- Covers the rear opening of a cooling unit, lets its air in and out, and locks the hood to the base.
- Datum: unit's centre x, bench z, in mm.
- Opening: x ±200, z 116 to 277. Hood above z 116 and base below it share one flat rear face, which curves away above z 302.
- M4 threads in the base: x 0 and ±212, z 108. In the hood: x ±212, z 135; x 0 and ±212, z 288.
- Mains inlet flange below reaches z 101.
- Condenser intake, sealed against the panel by a foam frame: clear window x 28 to 181, z 128 to 266.
- Warm air must leave well away from it, on the left.
- Fan: 160 m³/h at free flow, through a ring of 72 cm².
- No opening may pass a 12 mm finger; earth path at most 0.1 ohm.
- It comes off for cleaning the condenser. 300 a year.

Air needs area and a finger must stay out, so the panel is a field of slots 6 mm wide and 30 mm long. The intake has 17 × 4 of them, 68 × 1.72 = 117 cm². The outlet has 15 × 4, or 103 cm². Both are larger than the fan's 72 cm² ring, so the slots aren't the narrowest place.

The intake slots stay inside the foam frame's window. The outlet lies at the far left, with 96 mm of closed sheet between the two, so less warm air comes back.

One repeated slot suits a turret punch: a single tool makes all 128. The webs are 3 mm, twice the 1.5 mm sheet, so they stay flat. The material is DC01, powder coated, with masked lands under the toothed washers for the earth path.

The panel measures 450 × 196 mm. Its lower edge at z 102 just clears the inlet. Three screws go into the base and five into the hood, so the hood can't slide back until the panel is off.

CAD program (CadQuery, mm):

```python
"""Rear panel."""

import cadquery as cq

D = 580
T = 1.5
PANEL_W = 450
PANEL_Z = (102, 298)
SLOT_W, SLOT_L, SLOT_PITCH, SLOT_ROWS, INTAKE_SLOTS, OUTLET_SLOTS, OUTLET_X = 6, 30, (9, 36), 4, 17, 15, -132
CLEAR = {3: 3.4, 4: 4.5, 5: 5.5, 6: 6.6}
FINS = 60
FIN_T = 0.2
FIN_PITCH = 2.8
CORE_X = 22
CORE_Z = 197
CORE_L = (FINS - 1) * FIN_PITCH + FIN_T
FAN_X = CORE_X + CORE_L / 2

PANEL_SCREWS = [(s * 212, z) for z, row in ((108, (-1, 0, 1)), (135, (-1, 1)), (288, (-1, 0, 1))) for s in row]

panel = (
    cq.Workplane("XZ", origin=(0, D, sum(PANEL_Z) / 2))
    .rect(PANEL_W, PANEL_Z[1] - PANEL_Z[0])
    .extrude(-T)
)

for x, columns in ((OUTLET_X, OUTLET_SLOTS), (FAN_X, INTAKE_SLOTS)):
    slots = (
        cq.Workplane("XZ", origin=(x, D, CORE_Z))
        .rarray(*SLOT_PITCH, columns, SLOT_ROWS)
        .slot2D(SLOT_L, SLOT_W, 90)
        .extrude(-T)
    )
    panel = panel.cut(slots)

screws = (
    cq.Workplane("XZ", origin=(0, D, 0))
    .pushPoints(PANEL_SCREWS)
    .circle(CLEAR[4] / 2)
    .extrude(-T)
)
panel = panel.cut(screws)

result = panel
```
